A hand controller has four round push keys, each over a small switch deep in the case. Design the key. Datum: the key's axis, with the case's face at z 0; mm.
- Opening in the face: 8 across.
- Switch: on the axis, button top at z −12.1, travel 0.25, force 1.6 N. The key must not hold it down when let go.
- Two pegs under the face, 1.5 across, at (5.0, 7.5) and (5.0, −7.5). They start from shoulders at z −2.4, run 3.6 inward, and are of a plastic that can be melted.
- The key must be felt by a finger without looking, and must not rattle or fall out.
- 240,000 a year, for indoor use by pupils.

Cap, spring and plunger can be one ABS moulding, which at this number saves a return spring and its fitting.

The cap is 7.6 mm across, 0.2 mm clear of the opening, and stands 0.9 mm proud with a 0.4 mm rounded edge. It is hollow under a 1.2 mm roof, to keep it from sinking all over. A 2.2 mm stem runs from the roof to z −12, which leaves 0.1 mm to the button. The stem is thicker than the roof, so a shallow sink will show in the middle of the cap; it doesn't affect how the key works.

The pegs are close, so straight arms would be short and stiff. A bow of 5.3 mm radius wraps round the cap instead, joined to it by one neck, and its ends carry the rings for the pegs. It is 1.2 mm wide and 1.1 mm thick. I estimate at most 2.6 N/mm, so over the full 0.35 mm it takes 0.9 N, and it can't hold a 1.6 N switch shut.

The rings go over the pegs, whose ends are then melted into heads.

CAD program (CadQuery, mm):

```python
"""Round key."""

import math
import cadquery as cq

DRAFT = 0.7
PEG_HOLE = 1.7
SWITCH_HEIGHT = 1.9
SWITCH_GAP = 0.1
CASE_SEAM = -14
KEY_D = 7.6
KEY_TOP = 0.9
KEY_ARM_Z = -2.4
KEY_ARM_T = 1.1
KEY_ARM = 9
KEY_SPREAD = 56
KEY_BOW = 5.3
KEY_ARM_WIDTH = 1.2


def lean(height, angle=DRAFT):
    return abs(height) * math.tan(math.radians(angle))


def post(x, y, d, wide, narrow, angle=DRAFT):
    """A round boss or core pin, d across at height wide, that tapers toward height narrow."""
    cone = cq.Solid.makeCone(
        d / 2,
        d / 2 - lean(wide - narrow, angle),
        abs(narrow - wide),
        cq.Vector(x, y, wide),
        cq.Vector(0, 0, narrow - wide),
    )
    return cq.Workplane(obj=cone)


STEM_END = CASE_SEAM + SWITCH_HEIGHT + SWITCH_GAP


def spring_arm(path, thickness, top=KEY_ARM_Z):
    """A flat arm along a path from a key to the ring that is staked on a peg."""
    plane = cq.Workplane("XY", origin=(0, 0, top))
    arm = plane.center(*path[-1]).circle(PEG_HOLE / 2 + 1).extrude(-thickness)
    for (x0, y0), (x1, y1) in zip(path, path[1:]):
        length = math.hypot(x1 - x0, y1 - y0) + KEY_ARM_WIDTH
        angle = math.degrees(math.atan2(y1 - y0, x1 - x0))
        arm = arm.union(
            plane.center((x0 + x1) / 2, (y0 + y1) / 2)
            .slot2D(length, KEY_ARM_WIDTH, angle)
            .extrude(-thickness)
        )
    return arm.cut(plane.center(*path[-1]).circle(PEG_HOLE / 2).extrude(-thickness))


foot = KEY_ARM_Z - KEY_ARM_T
key = post(0, 0, KEY_D, foot, KEY_TOP).faces(">Z").edges().fillet(0.4)

# spring bow, on one short neck
c = math.cos(math.radians(KEY_SPREAD))
s = math.sin(math.radians(KEY_SPREAD))
half = KEY_ARM_WIDTH / 2
inner = KEY_BOW - half
outer = KEY_BOW + half
tip = (KEY_BOW * c - half * s, KEY_BOW * s + half * c)
bow = (
    cq.Workplane("XY", origin=(0, 0, foot))
    .moveTo(inner * c, -inner * s)
    .threePointArc((inner, 0), (inner * c, inner * s))
    .threePointArc(tip, (outer * c, outer * s))
    .threePointArc((outer, 0), (outer * c, -outer * s))
    .threePointArc((tip[0], -tip[1]), (inner * c, -inner * s))
    .close()
    .extrude(KEY_ARM_T)
)
neck = (
    cq.Workplane("XY", origin=(KEY_BOW / 2, 0, foot))
    .rect(KEY_BOW, 1.4)
    .extrude(KEY_ARM_T)
)
key = key.union(bow).union(neck)

for way in (1, -1):
    arm = spring_arm(((KEY_BOW, 0), (KEY_ARM, 0)), KEY_ARM_T)
    key = key.union(arm.rotate((0, 0, 0), (0, 0, 1), way * KEY_SPREAD))

key = key.cut(post(0, 0, KEY_D - 2.1, foot, KEY_TOP - 1.2))
key = key.union(post(0, 0, 2.2, KEY_TOP - 1, STEM_END))  # stem

result = key
```
